Last gear and output shaft of a servo, as one part. Datum: underside, on the axis; +x points to the driving pinion.

- Pinion: 6.0 mm away, 7 teeth, module 0.4, 25°, shift +0.25, tip radius 1.87, z = -0.3 to 4.6. Ratio 23:7.
- Sensor shaft from below: 1.2 mm, tip z = 4.1; flat 0.4 mm from the axis, on +x, over the top 2.4 mm. No play allowed.
- Gear beneath: top face z = -0.07, radius 1.77.
- Case: bearing collar of outer radius 3.15, thrust face 4.67, then a 5.0 mm bore to 6.4. Roof 5.65, room radius 5.1. Stop faces at ±66.5° from +x, above 4.67, must be met after 90° each way.
- Arm: 20-tooth spline, 4.8 mm over flat crests, 4.35 at the roots, z = 6.4 to 9.0. Its 2.3 mm self-tapping screw enters 3.6 mm.

Load: 0.055 N m steady, 0.19 stalled. 200,000 a year.

Teeth, bearing journal and spline share one axis and one torque, so they are one acetal moulding, which slides well in the case. The stall puts 41 N on a tooth; I estimate 61 MPa against a yield of 65, a small margin to be tested.

The wheel has 23 teeth over a 4.6 mm face. The journal is 4.88 mm, for 0.12 mm of play. A lug 47 degrees wide stands on the wheel opposite the pinion and rises to 5.5 mm, 0.15 mm under the roof. It also fills the tooth gaps there, which never mesh.

The sensor shaft enters a bore with crushable ribs, which press its flat home. The bore's floor at 4.1 mm sets the height on the shaft's tip. Above it, 0.8 mm of plastic separates the 1.8 mm pilot hole for the arm's screw.

The underside is cored 2.6 mm deep between hub and rim, to avoid a thick lump that would sink. Three spokes carry the gates, whose pips lie in wells.

The model, in CadQuery:

```python
"""Output gear."""

import math
import cadquery as cq

DRAFT = 0.5
PLAY = 0.12  # across a slip fit; more than the 0.1 that a moulding strays
RUN_PLAY = 0.04  # across the bores that set the gears' centres; ground core pins, sized on the first shots, hold these to 0.01
GRIP, GRIP_ANGLE = 0.1, 40  # across a press fit on ribs, which crush, and a rib's width in a small hole
TOWER_TOP = 27.2
STAGE_4 = (0.4, 7, 23, 25, 0.25, 1.87, 4.87)
WHEEL_THINNING = 0.08  # in modules; with the pinion's it is the backlash, to which the bearings' play adds
TIP_CLEARANCE = 0.07


def centres(stage):
    return stage[0] * (stage[1] + stage[2]) / 2


OUTPUT_Z, OUTPUT_FACE = 20.8, 4.6
OUTPUT_HUB_D, OUTPUT_CORE_D, OUTPUT_CORE_DEPTH, SPOKE_W = 3.2, 5.8, 2.6, 2.0
LEAD_IN = 0.15
GATE_RING_R, GATES, WELL_D, WELL_DEPTH, PIP_D, PIP_H = 2.6, 3, 1.7, 0.3, 0.6, 0.2
SPLINE_D, SPLINE_ROOT_D, SPLINE_TEETH, SPLINE_TOP = 4.8, 4.35, 20, 29.8
JOURNAL_BORE = 5.0
JOURNAL_D = JOURNAL_BORE - PLAY
ARM_PILOT_D, ARM_PILOT_DEPTH = 1.8, 4.1  # the arm screw enters by 3.6 and carries no torque
LUG_R0 = 3.35
LUG_R1 = 4.8
LUG_ANGLE = 47
LUG_H = 0.9
GEAR_GAP = 0.2
POT_SHAFT_D, POT_SHAFT_TOP, POT_FLAT, POT_FLAT_L = 1.2, 24.9, 1.0, 2.4


def polar(r, degrees):
    return r * math.cos(math.radians(degrees)), r * math.sin(math.radians(degrees))


def gear_outline(stage):
    """Involute teeth with full round roots; a tooth lies on +x. All counts are odd, so a gap lies on -x, and the train meshes as it stands."""
    module, _, teeth, pressure_angle, pinion_shift, pinion_tip, tip = stage
    shift = -pinion_shift
    alpha, step = math.radians(pressure_angle), 360 / teeth
    base = module * teeth / 2 * math.cos(alpha)
    root = centres(stage) - pinion_tip - TIP_CLEARANCE

    def pressure(r):
        return math.acos(min(base / r, 1))

    def half_tooth(r):
        at_pitch = (math.pi / 2 + 2 * shift * math.tan(alpha) - WHEEL_THINNING) / teeth
        return math.degrees(at_pitch + math.tan(alpha) - alpha - math.tan(pressure(r)) + pressure(r))

    # The root's arc ends where it is tangent to the flanks
    root_end = root
    for _ in range(8):
        gap = math.radians(step / 2 - half_tooth(root_end))
        root_end = root / math.cos(gap) + root_end * math.tan(gap) * math.tan(math.pi / 4 - (gap + pressure(root_end)) / 2)
    foot = base if root_end < base - 0.01 else root_end
    flank_r = foot + 0.35 * (tip - foot)
    foot_angle, flank_angle, tip_angle = half_tooth(foot), half_tooth(flank_r), half_tooth(tip)

    outline = cq.Workplane("XY").moveTo(*polar(root_end, -foot_angle))
    for k in range(teeth):
        middle = k * step
        if root_end < foot:
            outline = outline.lineTo(*polar(foot, middle - foot_angle))
        outline = (
            outline.threePointArc(polar(flank_r, middle - flank_angle), polar(tip, middle - tip_angle))
            .lineTo(*polar(tip, middle + tip_angle))
            .threePointArc(polar(flank_r, middle + flank_angle), polar(foot, middle + foot_angle))
        )
        if root_end < foot:
            outline = outline.lineTo(*polar(root_end, middle + foot_angle))
        outline = outline.threePointArc(polar(root, middle + step / 2), polar(root_end, middle + step - foot_angle))
    return outline.close()


def spline_points():
    """The output's serrations, with flat crests and roots."""
    step = 360 / SPLINE_TEETH
    tooth = [(SPLINE_ROOT_D, -0.4), (SPLINE_D, -0.12), (SPLINE_D, 0.12), (SPLINE_ROOT_D, 0.4)]
    return [polar(d / 2, (k + share) * step) for k in range(SPLINE_TEETH) for d, share in tooth]


def sector(r0, r1, start, end):
    middle = (start + end) / 2
    return (
        cq.Workplane("XY")
        .moveTo(*polar(r0, start))
        .lineTo(*polar(r1, start))
        .threePointArc(polar(r1, middle), polar(r1, end))
        .lineTo(*polar(r0, end))
        .threePointArc(polar(r0, middle), polar(r0, start))
        .close()
    )


def gripping_hole(d, depth):
    """A close hole with three ribs that grip a shaft of diameter d; one rib lies on +x. Side loads bear on the wall between the ribs."""
    hole = cq.Workplane("XY").circle((d + RUN_PLAY / 2) / 2).extrude(depth)
    for angle in (0, 120, 240):
        hole = hole.cut(sector((d - GRIP) / 2, d, angle - GRIP_ANGLE / 2, angle + GRIP_ANGLE / 2).extrude(depth))
    return hole


def mouth(x, y, z, d, way, size=LEAD_IN):
    """The cone that chamfers a hole of diameter d, which runs from z upward (way 1) or downward (-1)."""
    cone = cq.Solid.makeCone(d / 2 + size, d / 2 - size / 2, 1.5 * size, cq.Vector(x, y, z), cq.Vector(0, 0, way))
    return cq.Workplane(obj=cone)


def gate_well():
    """The well round a gear's gate, in its underside, less the pip."""
    pip = cq.Workplane("XY", origin=(0, 0, WELL_DEPTH - PIP_H)).circle(PIP_D / 2).extrude(PIP_H)
    return cq.Workplane(obj=cq.Solid.makeCone(WELL_D / 2, (WELL_D - WELL_DEPTH) / 2, WELL_DEPTH)).cut(pip)


def core_pocket():
    """The pocket between two spokes, on +x."""
    r0, r1 = OUTPUT_HUB_D / 2, OUTPUT_CORE_D / 2
    a0, a1 = (180 / GATES - math.degrees(math.asin(SPOKE_W / 2 / r)) for r in (r0, r1))
    return (
        cq.Workplane("XY")
        .moveTo(*polar(r0, -a0))
        .lineTo(*polar(r1, -a1))
        .threePointArc((r1, 0), polar(r1, a1))
        .lineTo(*polar(r0, a0))
        .threePointArc((r0, 0), polar(r0, -a0))
        .close()
        .extrude(OUTPUT_CORE_DEPTH, taper=DRAFT)
    )


journal_top, top = TOWER_TOP - OUTPUT_Z, SPLINE_TOP - OUTPUT_Z
flat_z = POT_SHAFT_TOP - POT_FLAT_L - OUTPUT_Z
spline = (
    cq.Workplane("XY", origin=(0, 0, journal_top))
    .polyline(spline_points())
    .close()
    .extrude(top - journal_top)
    .intersect(cq.Workplane(obj=cq.Solid.makeCone(SPLINE_D / 2 - 0.3 + top, SPLINE_D / 2 - 0.3, top)))
)
gear = (
    gear_outline(STAGE_4)
    .extrude(OUTPUT_FACE)
    .union(cq.Workplane("XY").circle(JOURNAL_D / 2).extrude(journal_top))
    .union(spline)
)

# Stop lug
gear = gear.union(sector(LUG_R0, LUG_R1, 180 - LUG_ANGLE / 2, 180 + LUG_ANGLE / 2).extrude(OUTPUT_FACE + LUG_H))

# Underside cored between the thrust hub, the rim and three spokes, which carry the gates
pocket, well = core_pocket(), gate_well()
for k in range(GATES):
    angle = k * 360 / GATES
    x, y = polar(GATE_RING_R, 180 + angle)
    gear = gear.cut(pocket.rotate((0, 0, 0), (0, 0, 1), angle)).cut(well.translate((x, y, 0)))

# Bore for the potentiometer's shaft: its floor seats on the shaft's tip, and two ribs press the flat home
flat = (
    cq.Workplane("XY", origin=(POT_FLAT - RUN_PLAY / 2, 0, flat_z + GEAR_GAP))
    .rect(POT_SHAFT_D, POT_SHAFT_D + 2 * PLAY)
    .extrude(POT_FLAT_L)
)
gear = gear.cut(gripping_hole(POT_SHAFT_D, flat_z + POT_FLAT_L).cut(flat))
gear = gear.cut(mouth(0, 0, 0, POT_SHAFT_D, 1))

# Pilot hole of the arm screw
gear = gear.cut(cq.Workplane("XY", origin=(0, 0, top)).circle(ARM_PILOT_D / 2).extrude(-ARM_PILOT_DEPTH))
gear = gear.cut(mouth(0, 0, top, ARM_PILOT_D, -1))

result = gear
```
